- Fixed axle for an intermediate gear in the steering drive of a driverless truck.
- It stands on a steel shelf 12 mm thick with a 20 mm bore. The shelf's top is the datum. The underside is free for a fastener as far as 12 mm from the bore's axis, where a wall stands.
- The gear is 23 mm wide and runs from 4 to 27 mm above the shelf. An oil-filled bronze bush, 25 mm bore and 20 mm long, is pressed into it.
- The gear must stay on the pin in any position, and come off for service.
- Both gear meshes push the same way: 4.8 kN across the pin at rated torque, 9.6 kN at peak. The motion is slow and to and fro.
- A plate lies 41.4 mm above the shelf. The two are welded together before gear and pin go in between them from the side.
- Needed: 200 a year.

A pin held at one end only has to stay tight as well as strong. A 38 mm collar sits on the shelf and carries the gear 4 mm above it. A spigot of 19.97 mm centres the pin in the bore. It is 10 mm long in a 12 mm shelf, so an M10 screw and a thick washer from below, 23 mm across and 4 mm thick, draw the collar down and don't bottom on the pin. The washer is a hardened one to DIN 6340, turned down from 28 mm, at which it would hit the wall. An ordinary M10 washer is only 20 mm across: it would slip into the bore and leave the collar loose.

At peak, 9.6 kN acts about 11.6 mm above the collar. With the tapped hole taken off, the 25 mm journal sees some 75 MPa. I turn the pin from heat-treated 42CrMo4 bar, which also gives the bush a hard-wearing journal, and blacken it.

The journal is 24.96 mm, for running play in the bush. A groove for a standard 25 mm circlip starts 0.3 mm above the gear, and the pin ends at 30.8 mm, 10.6 mm under the plate. That is too little to lift the gear off the pin. For service the screw comes out, and pin and gear leave together: up 10 mm, until the spigot is out of the bore, then sideways. This leaves 0.6 mm under the plate, so the pin can't be longer, and the gap between shelf and plate must be at least 41 mm as welded.

The model, in OpenSCAD:

```openscad
// Idler pin.

$fn = 96;

SHELF_Z = 258;
SHELF_T = 12;
GEAR_Z = 274;
GEAR_FACE = 23;
IDLER_PIN_D = 25;
IDLER_SPIGOT = 20;

IDLER_COLLAR = GEAR_Z - SHELF_Z - SHELF_T;
IDLER_CLIP_Z = IDLER_COLLAR + GEAR_FACE + 0.3;

d = IDLER_PIN_D - 0.04;
spigot = IDLER_SPIGOT - 0.03;
foot = 2 - SHELF_T;
top = IDLER_CLIP_Z + 3.5;
chamfer = 0.5;
eps = 0.01;

// Drills upwards from z = 0: the full diameter to depth, then the drill's point.
module blind(d, depth) {
    rotate_extrude()
        polygon([
            [0, -eps],
            [d / 2, -eps],
            [d / 2, depth],
            [0, depth + d / 2 / tan(59)]
        ]);
}

difference() {
    rotate_extrude()
        polygon([
            [0, foot],
            [spigot / 2 - chamfer, foot],
            [spigot / 2, foot + chamfer],
            [spigot / 2, 0],
            [38 / 2, 0],
            [38 / 2, IDLER_COLLAR - 0.1],
            [d / 2, IDLER_COLLAR - 0.1],
            // groove for DIN 471
            [d / 2, IDLER_CLIP_Z],
            [23.9 / 2, IDLER_CLIP_Z],
            [23.9 / 2, IDLER_CLIP_Z + 1.5],
            [d / 2, IDLER_CLIP_Z + 1.5],
            [d / 2, top - chamfer],
            [d / 2 - chamfer, top],
            [0, top]
        ]);
    translate([0, 0, foot])
        blind(10, 24);
}
```
